A flat cover closes the back of a motor housing, and dust must stay out of the cavity behind it. The cover lies on the housing's rear face; your seal goes into a rebate 1 deep and 1.2 wide that runs round the cavity.

The rebate's inner line, right half, as (x, y, corner radius) from the shaft axis, mirrored about x = 0: (26.6, 44, 1.4), (26.6, 41, 3), (25.7, 38, 3), (25.7, 31.3, 3), (39.6, 17, 3), (43.6, 15, 2.5), (43.6, −18.6, 2.5), (34.6, −18.6, 3), (34.6, −23.8, 2.5), (22.8, −33.8, 30), (12.4, −39.2, 2), (10.8, −44.6, 1.8), (3.3, −44.6, 1.4), (3.3, −38.6, 3.2).

A resolver 48 in diameter, on the axis, ends 0.6 below the rear face. The cover is thin sheet on five M3 screws, so the seal must press lightly. It is warm in there, and the cover comes off for service. 6,000 a year.

Thin sheet between five small screws would bow over hard rubber, so I choose closed-cell silicone sponge, which seals at low pressure and stands the warmth. At 1.5 thick in a 1 mm rebate it is squeezed by a third, while the cover still lies on metal.

A loose strip 1.2 wide would be hard to place round all those corners. I make the seal a whole sheet instead, self-adhesive, so that it stays on the cover when that is removed. Its outline keeps 0.1 inside the rebate's wall.

The resolver's end stands 0.4 above the rebate's floor, inside the sheet's thickness, so a 56 mm hole in the middle clears its 48 mm body by 4 all round. The shape is flat with one hole, and a steel-rule die cuts it in a single stroke.

The part in CadQuery (millimetres):

```python
"""Cover gasket. Closed-cell silicone sponge, self-adhesive; its hole clears the resolver."""

import math
import cadquery as cq

CAVITY = [(4.3, 44, 1.4), (4.3, 40.6, 1.4), (9.1, 40.6, 1.4), (9.1, 44, 1.4), (26.6, 44, 1.4), (26.6, 41, 3), (25.7, 38, 3), (25.7, 31.3, 3), (39.6, 17, 3), (43.6, 15, 2.5),
          (43.6, -18.6, 2.5), (34.6, -18.6, 3), (34.6, -23.8, 2.5), (22.8, -33.8, 30), (12.4, -39.2, 2), (10.8, -44.6, 1.8), (3.3, -44.6, 1.4), (3.3, -38.6, 3.2)]
GASKET_T = 1.5
GASKET_HOLE = 56
GASKET_PLAY = 0.1
REBATE_W = 1.2


def mirrored(half):
    return [*half, *((-x, *rest) for x, *rest in reversed(half))]


def inset(corners, distance):
    """The corners (x, y, radius) of a clockwise outline, moved inward."""
    moved = []
    for before, (x, y, radius), after in zip([corners[-1], *corners], corners, [*corners[1:], corners[0]]):
        a = cq.Vector(x - before[0], y - before[1]).normalized()
        b = cq.Vector(after[0] - x, after[1] - y).normalized()
        scale = distance / (1 + a.dot(b))
        moved.append((x + (a.y + b.y) * scale, y - (a.x + b.x) * scale, radius + distance * math.copysign(1, a.cross(b).z)))
    return moved


def outline(corners):
    """A flat shape through corners (x, y, radius)."""
    points = [(x, y) for x, y, _ in corners]
    sketch = cq.Sketch().polygon([*points, points[0]])
    for x, y, radius in corners:
        sketch = sketch.reset().vertices(cq.selectors.NearestToPointSelector((x, y, 0))).fillet(radius)
    return sketch.reset()


def rebate_outline(less=0):
    """The rebate's outer wall, moved inward by less. CAVITY's first four corners go round a boss in the housing's top edge, one on each side of the middle; the rebate runs straight across both, so they are left out."""
    return outline(inset(mirrored(CAVITY[4:]), less - REBATE_W))


result = (
    cq.Workplane("XY")
    .placeSketch(rebate_outline(GASKET_PLAY))
    .extrude(GASKET_T)
    .faces(">Z")
    .workplane(origin=(0, 0, 0))
    .hole(GASKET_HOLE)
)
```
